- What it does: closes the back of a tail plane and holds the elevator's hinges in line.
- Datum: x aft from the aircraft's nose, y from the centreline, z from the tail plane's mid-plane.
- Length available: y -688 to 688.
- Two skins pass above and below, with inner faces 12.9 mm apart at x 2418. They are bonded on.
- Ribs end at x 2411.9 and are bonded to the front face.
- The elevator's round nose turns about x 2424, z 0, with a 5 mm radius, and needs 1 mm of clearance.
- Four hinge shanks, 3 mm diameter, enter along x at y -504.4, -124.4, 315.6 and 615.6, z 0. They are glued.
- Air load: about 40 N over the four hinges.
- Outdoors, light rain, -10 to 45 °C. Quantity: 100 a year.

This is a straight stick with four holes. Spruce is light, stiff along its grain and glues well, and a planed strip only has to be sawn to 1,376 mm and drilled.

The space between ribs and elevator sets the thickness at 6 mm, from x 2412 to 2418. The elevator's nose begins at x 2419, which leaves the 1 mm of clearance. The height is 12.7 mm, 0.1 mm under each skin for glue.

The section stays rectangular. The skins slope only slightly over 6 mm, and glue fills the wedge, so planing a bevel isn't worth the work.

The hinge holes are 3.1 mm, at mid-height, and go right through. That leaves 4.8 mm of wood above and below each shank. One jig should drill all four, because holes out of line would make the elevator bind. Paint protects the face that rain can reach.

CAD program (OpenSCAD, mm):

```openscad
// Elevator spar. The solid's origin is its centre, at x 2415, y 0, z 0 in the aircraft.

$fn = 96;

BOND = 0.1;  // epoxy line between a skin and what lies in it
PLAY = 0.1;  // a side, round tubes, tabs and tongues
STAB_SKIN = 0.8;
STAB_LE = 2205;
STAB_TE = 2490;
STAB_HIGH = 14.5;
STAB_HALF = 688;
STAB_SERVO_Y = 150;  // the rib beside the servo
FLAP_CHORD = 66;
FLAP_NOSE = 5;
COVE = 1;
HINGE_SPAR_T = 6;
HINGE_SHANK = 3;
HINGES = [-600, -220, 220, 520];  // from the horn
BAY_Y = [-9, 53];
BAY_RIM = 1.3;

// An aerofoil's height at the share s of its chord; 1 at its thickest.
function thickness(s) =
    10.25 * (0.2969 * sqrt(s) - 0.126 * s - 0.3516 * pow(s, 2) + 0.2843 * pow(s, 3) - 0.1036 * pow(s, 4))
    * (1 - 0.3 * s * s);

function stab_share(x) = (x - STAB_LE - STAB_SKIN) / (STAB_TE - STAB_LE - 2 * STAB_SKIN);

ELEVATOR_X = STAB_TE - FLAP_CHORD;
ELEVATOR_HORN_Y = STAB_SERVO_Y - BAY_Y[1] - BAY_RIM - PLAY;
STAB_SPAR_X = ELEVATOR_X - FLAP_NOSE - COVE - HINGE_SPAR_T;
STAB_SPAR_HIGH = 2 * (STAB_HIGH * thickness(stab_share(STAB_SPAR_X + HINGE_SPAR_T)) - BOND);

module spar() {
    difference() {
        cube([HINGE_SPAR_T, 2 * STAB_HALF, STAB_SPAR_HIGH], center = true);
        for (u = HINGES)
            translate([0, ELEVATOR_HORN_Y + u, 0])
                rotate([0, 90, 0])
                    cylinder(d = HINGE_SHANK + 0.1, h = 20, center = true);
    }
}

spar();
```
